Left flank of a toy leopard's body; 100,000 a year. A child presses it on by hand, and it keeps the levers behind it in place yet visible. Positions are (back from the paw tips, up from the floor) in mm; "out" is from the mid-plane.
- Gearbox posts, 5 mm: at (99, 69.5), ending 24.5 out; at (65.5, 74), from a shoulder at 14.5 to 19.5 out.
- Rocker on the first post: outer face 19.5 out.
- Shoulder lever: hub face 29.6 out round a 5 mm axle at (52, 54), which ends 30 out; its tab's face is 28.3 out and reaches 20 mm behind the axle.
- Both levers need 0.2 to 0.5 mm of end play. Placed as above, each has 0.2 mm free between it and the gearbox.
- Thigh: a 10.6 mm hub at (115, 33) and a 7.6 mm hub at (96, 40), which swings 22.5° about the first. The thigh lies against the flank.
- Tail: 4 mm pivot pin at (151.5, 47), 3.2 to 7.2 out.
- Right cover: 4 mm peg at (140, 68), on the mid-plane.
- Gearbox neck: rises through the cover's top, 13 out, within (31, 64), (38, 84), (38, 114.5), (53, 114.5) and (94, 84).

Two jobs meet here: a smooth flank outside and end stops for two levers inside. Clear tinted ABS shows the levers, and a 1.5 mm shell drawn sideways lets every stop be a plain rib or tube on its inner face.

Sockets with two flats grip both gearbox posts by friction, so no hook needs a slide in the mould. Pressed home, the cover seats on the second post's shoulder, and a rib across the first socket meets that post's tip. These two seats set the end play: 0.3 mm for the rocker, which the first socket's mouth keeps on, and 0.3 mm for the shoulder lever. The right cover's edge meets this one's on the mid-plane, where each is still 0.1 mm short of its seats. Pressing the right one home can therefore push this one 0.2 mm off its own: the play is then 0.5 mm, the very limit of the need, and any moulding tolerance can take it past. Both covers' edges must therefore be cut back 0.2 mm from the mid-plane: pressed home, they then stay 0.2 mm apart, and each cover keeps its 0.3 mm of play.

A ring round the axle's end backs the lever's hub. A curved rib, 18.8 mm from the axle, backs its tab.

A shallow dish takes the thigh. Its hubs pass through a 12 mm round window and a 9 mm wide curved one, which follows the swing. Further sockets take the tail's pin and the right cover's peg.

CAD program (FreeCAD, mm):

```python
"""Cover left."""

import FreeCAD as App
import Part
from FreeCAD import Vector
import math

WALL, RIB, DRAFT, RIB_DRAFT, SHUT = 1.5, 1.2, 1, 0.6, 3
PLAY = 0.25
PRESS = 0.08
PEG, PEG_SOCKET = 4, 6.2  # plain pegs join the shells: each spreads two flats in its socket, and holds about 20 N by friction
TORSO_RIM = [(100, 91, 3), (70, 89, 2.6), (40, 77, 2.3), (21, 55, 2.5), (28, 32, 2.3), (55, 16, 3), (95, 12, 3.6), (136, 18, 3.8), (157, 40, 3.8), (152, 65, 3.1), (131, 84, 2.7)]
TORSO_POLE, TORSO_HALF = (80, 48), 37
HAUNCH_AT, HAUNCH_BALL = (32.3, 104, 36), 60  # the floor of the dish in which the thigh lies
HEM = [(12, 51.5), (25, 52), (32, 55), (37, 56.3), (42, 56.3), (47, 54), (52, 50), (60.5, 41), (65.5, 30), (68.5, 25.5), (73, 23.5), (100, 22.5), (128, 24.3), (137, 27.5), (147, 32.5), (170, 32.5)]
COVER_PEG, COVER_POST = (140, 68), (65.5, 74)
COVER_SEAT = 0.1  # it can be pressed this much further, onto its post's shoulder and the tip of the rocker's post, and leaves the levers free
GUIDE_RADIUS, GUIDE_ARC = 18.8, (-14, 36)  # a curved rib inside it, which backs the shoulder lever
TAIL_ROOT = 3.2
ROCKER_AT = (99, 69.5)
SHOULDER_AT = (52, 54)
HIP_AT = (115, 33)
REAR_PIN = (96, 40)
TAIL_AT = (151.5, 47)
PIN_D = 4
POST_D = 5
HIP_D = 7
HIP_SWING = 22.5
ROCKER_X = (16.7, 19.5)
TAB_X = (25.8, 28.3)
AXLE_D = 5
AXLE_BOSS = 7.6
SHOULDER_X = (21, 29.6)
BELLY_HALF = 22
BOX_HALF = 13
BOX_OUTLINE = [(31, 50.4), (129, 50.4), (129, 75), (121, 84), (94, 84), (53, 114.5), (38, 114.5), (38, 84), (31, 64)]


def lean(degrees):
    return math.tan(math.radians(degrees))


def around(rows, count):
    """Points at even steps on the closed curve through the rows: the middle one of five laps."""
    laps = Part.BSplineCurve()
    laps.interpolate([Vector(*row) for row in (*rows * 5, rows[0])])
    length, first = laps.length(), laps.FirstParameter
    return [laps.value(laps.parameterAtDistance(length * (2 + k / count) / 5, first)) for k in range(count)]


def dome(rim, pole, height, count=32, levels=14, draft=DRAFT):
    """Rings of a dome on the YZ plane. rim: (y, z, fullness), 2 for an ellipse and more for a fuller flank; pole: (y, z) of its crown."""
    rings, outline = [], around(rim, count)
    for level in range(levels + 1):
        rise, ring = math.sin(math.radians(88 * level / levels)), []
        for y, z, full in outline:
            ray = Vector(0, y - pole[0], z - pole[1])
            share = math.sqrt(1 - rise**full) * (1 - lean(draft) * rise * height / ray.Length)
            ring.append(Vector(rise * height, *pole) + ray * share)
        rings.append(ring)
    return rings


def middle(ring):
    return sum(ring, Vector()) * (1 / len(ring))


def facing(ring):
    centre = middle(ring)
    return sum(((a - centre).cross(b - centre) for a, b in zip(ring, ring[1:] + ring[:1])), Vector()).normalize()


def inset(rings, wall, past=1.0):
    """The rings a wall's thickness further in; the first lies past the open end."""
    up = facing(rings[0])
    hand = math.copysign(1, up.dot(middle(rings[-1]) - middle(rings[0])))
    moved = []
    for level, ring in enumerate(rings):
        below, above, row = rings[max(level - 1, 0)], rings[min(level + 1, len(rings) - 1)], []
        for k, point in enumerate(ring):
            out = (ring[(k + 1) % len(ring)] - ring[k - 1]).cross(above[k] - below[k]).normalize() * hand
            if level:
                row.append(point - out * wall)
            else:
                row.append(point - (out - up * out.dot(up)) * wall - up * (hand * past))
        moved.append(row)
    return moved


def loop(points):
    curve = Part.BSplineCurve()
    curve.interpolate(Points=points, PeriodicFlag=True, Parameters=[float(k) for k in range(len(points) + 1)])
    return Part.Wire([curve.toShape()])


def skin(rings):
    """The smooth solid through the rings."""
    centre, up = middle(rings[-1]), facing(rings[-1])
    crown = [point - up * (point - centre).dot(up) for point in rings[-1]]
    return Part.makeLoft([loop(ring) for ring in (*rings[:-1], crown)], True, False, False, 8)


def lateral(at, x0, x1, d, draft):
    """A round post, boss or hole along x at (y, z), d across at x0; a positive draft widens it along its way."""
    long = x1 - x0
    return Part.makeCone(d / 2, d / 2 + long * lean(draft), long, Vector(x0, *at), Vector(1, 0, 0))


def grown(outline, by):
    """The outline moved outward."""
    points = [Vector(*tuple(p)[:2]) for p in outline]
    hand, out = math.copysign(1, facing(points).z), []
    for before, point, after in zip(points[-1:] + points, points, points[1:] + points[:1]):
        a, b = (point - before).normalize(), (after - point).normalize()
        out.append(point + Vector(a.y + b.y, -a.x - b.x, 0) * (hand * by / (1 + a.dot(b))))
    return out


def prism(outline, start, end, draft):
    """The (y, z) outline drawn along x from start to end; a positive draft widens it on the way."""
    wires = []
    for x, by in ((start, 0), (end, abs(end - start) * lean(draft))):
        points = [Vector(x, p.x, p.y) for p in grown(outline, by)]
        wires.append(Part.makePolygon(points + points[:1]))
    return Part.makeLoft(wires, True, True)


def oblong(u0, u1, v0, v1):
    return [(u0, v0), (u1, v0), (u1, v1), (u0, v1)]


def towards(at, degrees, far):
    return at[0] + far * math.cos(math.radians(degrees)), at[1] + far * math.sin(math.radians(degrees))


def bearing(a, b):
    return math.degrees(math.atan2(b[1] - a[1], b[0] - a[0]))


def grip_bore(at, x, d, long=50):
    """A socket's bore, drafted like its peg; the peg bears on its two flats and makes the tube a little oval."""
    (y, z), flat = at, (d - PRESS) / 2
    bore = lateral(at, x, x + long, d + PRESS, -RIB_DRAFT)
    bore = bore.rotated(Vector(x, y, z), Vector(1, 0, 0), 90)  # its seam falls on a flat
    return bore.common(prism(oblong(y - flat, y + flat, z - d, z + d), x, x + long, -RIB_DRAFT))


def torso_dome(wall=0.0):
    rings = dome(TORSO_RIM, TORSO_POLE, TORSO_HALF, 40, 16)
    return skin(inset(rings, wall) if wall else rings)


def torso_skin(wall=0.0):
    x, y, z = HAUNCH_AT
    return torso_dome(wall).cut(Part.makeSphere(HAUNCH_BALL + wall, Vector(x + HAUNCH_BALL, y, z)))


def box_posts():
    """Outside posts as (where, diameter, shoulder's end, post's end)."""
    return [(ROCKER_AT, POST_D, ROCKER_X[0] - 0.2, 24.5), (COVER_POST, POST_D, 14.5, 19.5)]


def cover_seats():
    """Where the cover's sockets begin on the posts, as (where, start, the post's diameter there)."""
    starts = ROCKER_X[1] + 0.2, box_posts()[1][2] + COVER_SEAT
    return [(at, start, d - 2 * (start - step) * lean(RIB_DRAFT)) for (at, d, step, _), start in zip(box_posts(), starts)]


def cover_openings():
    hem = prism([*HEM, (HEM[-1][0], 0), (HEM[0][0], 0)], -2, 45, -SHUT)
    neck = prism(grown([(31, 56), (100, 56), (100, 80), *BOX_OUTLINE[5:]], 1.2), -2, BOX_HALF + 0.5, -SHUT)
    tail = prism(oblong(148, 165, TAIL_AT[1] - 5, TAIL_AT[1] + 5.5), -1, TAIL_ROOT + 0.3, -SHUT)
    return [hem, neck, tail]


def hub_windows():
    """Windows for the thigh's hubs."""
    hub = Part.makeCylinder(HIP_D / 2 + WALL + 1, 20, Vector(BELLY_HALF, *HIP_AT), Vector(1, 0, 0))
    radius, half = math.dist(HIP_AT, REAR_PIN), (PIN_D + 2 * WALL + 2) / 2
    first = bearing(HIP_AT, REAR_PIN)
    last = first + HIP_SWING

    def spot(degrees, far):
        return Vector(BELLY_HALF, *towards(HIP_AT, degrees, far))

    def end(degrees, way):
        return Vector(BELLY_HALF, *towards(towards(HIP_AT, degrees, radius), degrees + way * 90, half))

    inner, outer, mid = radius - half, radius + half, (first + last) / 2
    slot = Part.Wire([
        Part.Arc(spot(first, outer), spot(mid, outer), spot(last, outer)).toShape(),
        Part.Arc(spot(last, outer), end(last, 1), spot(last, inner)).toShape(),
        Part.Arc(spot(last, inner), spot(mid, inner), spot(first, inner)).toShape(),
        Part.Arc(spot(first, inner), end(first, -1), spot(first, outer)).toShape(),
    ])
    return [hub, Part.Face(slot).extrude(Vector(20, 0, 0))]


def cover_blank():
    fill, room = torso_skin(0.8), torso_skin(WALL + 0.1)
    cover = torso_skin().cut(torso_skin(WALL))
    for at, start, d in cover_seats():  # the first keeps the rocker on
        cover = cover.fuse(lateral(at, start, 45, POST_D + 2 * RIB, RIB_DRAFT).common(fill))
        cover = cover.cut(grip_bore(at, start, d).common(room))
    (y, z), *_, tip = box_posts()[0]
    half = (POST_D + RIB) / 2
    stop = prism(oblong(y - RIB / 2, y + RIB / 2, z - half, z + half), tip + COVER_SEAT, 45, RIB_DRAFT)
    cover = cover.fuse(stop.common(fill))  # a stop across that socket

    ring = lateral(SHOULDER_AT, SHOULDER_X[1] + 0.2, 45, AXLE_BOSS, RIB_DRAFT).cut(lateral(SHOULDER_AT, SHOULDER_X[1], 45, AXLE_D + 0.5, -RIB_DRAFT))

    def arc(out):
        return [towards(SHOULDER_AT, GUIDE_ARC[0] + GUIDE_ARC[1] * k / 8, GUIDE_RADIUS + out) for k in range(9)]

    guide = prism(arc(RIB / 2) + arc(-RIB / 2)[::-1], TAB_X[1] + 0.3, 45, RIB_DRAFT)
    for feature in (ring, guide):  # they keep the shoulder lever on
        cover = cover.fuse(feature.common(fill))

    cover = cover.fuse(lateral(TAIL_AT, TAIL_ROOT + 0.3, 30, PEG_SOCKET + 0.6, RIB_DRAFT).common(fill))
    cover = cover.cut(lateral(TAIL_AT, TAIL_ROOT, 30, PEG + PLAY + 0.05, -RIB_DRAFT).common(room))

    cover = cover.fuse(lateral(COVER_PEG, 0.1, 60, PEG_SOCKET, RIB_DRAFT).common(fill))
    cover = cover.cut(grip_bore(COVER_PEG, 0.1, PEG).common(room))

    for window in hub_windows():
        cover = cover.cut(window)
    return cover


piece = cover_blank()
for opening in cover_openings():
    piece = piece.cut(opening)

result = piece
Part.show(result)
```
